When the screen guard comes off the air intake of a gas turbine engine, it is hung up on a hook of 6 mm wire, and it needs an eye for this. The guard weighs about 1 kg and is made of 1.5 mm sheet of aluminium 5052; at the top, its flat rear wall is free between 156 mm from the engine's axis, where the flange of the intake duct ends, and 175 mm, where the wall bends into a rim of 180 mm radius. The hook must pass sideways through the eye without touching the rim, the eye stays on the engine outdoors, and 24 are needed a year.

The eye has to carry 1 kg from a strip of wall only 19 mm high. I cut a flat lug from 3 mm sheet of 5052, the guard's own alloy, so that it can be welded to the wall and painted with it.

The lug stands on edge. Its foot starts 158 mm from the axis, 2 mm clear of the duct's flange, and meets the flat wall over 17 mm. The 8 mm hole lies at 188 mm, so its lower edge is 4 mm above the rim and the hook goes in freely. At least 7 mm of metal surrounds it.

The hole is 11 mm behind the wall. The guard's 10 N then bends the foot with 10 × 11 / (3 × 17² / 6) = 0.8 MPa, which is next to nothing. The two upper corners are rounded to 10 mm, because hands reach for them.

CAD program (build123d, mm):

```python
"""Guard lug. The eye by which the guard is hung up."""

from build123d import *

DOWN = (Align.CENTER, Align.CENTER, Align.MAX)
FAR = 1


def lateral(x, y, z, side):
    """A place whose Z points to that side."""
    return Pos(x, y, z) * Rot(-90 * side, 0, 0)


def outline(points, plane=Plane.XY):
    """A polygon; a third number rounds its corner."""
    with BuildSketch(plane) as sketch:
        Polygon(*[p[:2] for p in points], align=None)
        for u, v, radius in (p for p in points if len(p) == 3):
            fillet(sketch.vertices().sort_by_distance((u, v, 0))[0], radius)
    return sketch.sketch


def drill(places, d, depth):
    with Locations(*places):
        Cylinder(d / 2, depth, align=DOWN, mode=Mode.SUBTRACT)


LUG_OUTLINE, LUG_EYE, LUG_EYE_D, LUG_SHEET = [(0, 158), (22, 158, 4), (22, 200, 10), (0, 200, 10)], (11, 188), 8, 3

with BuildPart() as lug:
    extrude(outline(LUG_OUTLINE, Plane.XZ), LUG_SHEET / 2, both=True)
    drill([lateral(LUG_EYE[0], LUG_SHEET / 2, LUG_EYE[1], FAR)], LUG_EYE_D, LUG_SHEET)

result = lug.part
```
